- Holds one live brush holder in the steel deck of a welding turntable, and keeps welding current out of the frame.
- Datum: the deck's underside, heights upward. The deck is 31.75 mm thick, with a 58 mm hole and three tapped M6 holes on an 80 mm circle round it.
- The holder comes from below. Its 56 mm head seats at -16 mm. Above the head it has an M48 x 1.5 thread, then a 45 mm body up to 78 mm.
- The turning faceplate passes at 84 mm.
- Load: 158 A through the brush (630 A over four), and about 55 N of spring force pushing the holder down.
- Conductive brush dust falls on the deck all the time, and the brush runs warm.
- 240 a year.

The real threat here is dust: it settles on the deck and could join holder and frame. So the insulator is more than a washer. Its 57 mm neck lines the deck's 58 mm hole and rises 34 mm above the deck, and dust has to climb that height to make a bridge. The neck still ends 18 mm under the faceplate.

Phenolic laminate insulates and doesn't soften beside a warm brush, as many thermoplastics do. At 240 a year it is turned and threaded from rod, without a mould.

The 16 mm flange carries the M48 x 1.5 thread. Above it the bore opens to 49 mm, which clears the thread's end and leaves 2 mm round the holder's body and a 4 mm wall.

The flange is 100 mm across for three M6 screws on the 80 mm circle. Their 12 mm washers, which the screws connect to the frame, stay (80 - 12 - 56) / 2 = 6 mm from the live head.

The part in OpenSCAD (millimetres):

```openscad
// Brush insulator. Its neck lines the deck's hole and stands well above the deck, so that brush dust finds no ledge between holder and frame.
// z = 0 is the flange's underside, 16 mm below the deck's underside; z points up.

$fn = 192;

LEAD_IN = 1;
HOLDER_THREAD = 48;
HOLDER_CLEAR = 58;
INSULATOR_D = 100;
INSULATOR_T = 16;
INSULATOR_CIRCLE = 80;
INSULATOR_L = 82;
INSULATOR_NECK = HOLDER_CLEAR - 1;
INSULATOR_BORE = 49;
CLEARANCE_6 = 6.6;

eps = 0.01;

module bolt_circle(diameter, count, start = 0) {
    for (k = [0 : count - 1])
        rotate([0, 0, start + k * 360 / count])
            translate([diameter / 2, 0, 0])
                children();
}

rim = INSULATOR_D / 2;
neck = INSULATOR_NECK / 2;
bore = INSULATOR_BORE / 2;

difference() {
    rotate_extrude()
        polygon([
            [HOLDER_THREAD / 2, 0],
            [rim, 0],
            [rim, INSULATOR_T],
            [neck, INSULATOR_T],
            [neck, INSULATOR_L - LEAD_IN],
            [neck - LEAD_IN, INSULATOR_L],
            [bore, INSULATOR_L],
            [bore, INSULATOR_T],
            [HOLDER_THREAD / 2, INSULATOR_T]
        ]);

    bolt_circle(INSULATOR_CIRCLE, 3, 30)
        translate([0, 0, -eps])
            cylinder(d = CLEARANCE_6, h = INSULATOR_T + 2 * eps);
}
```
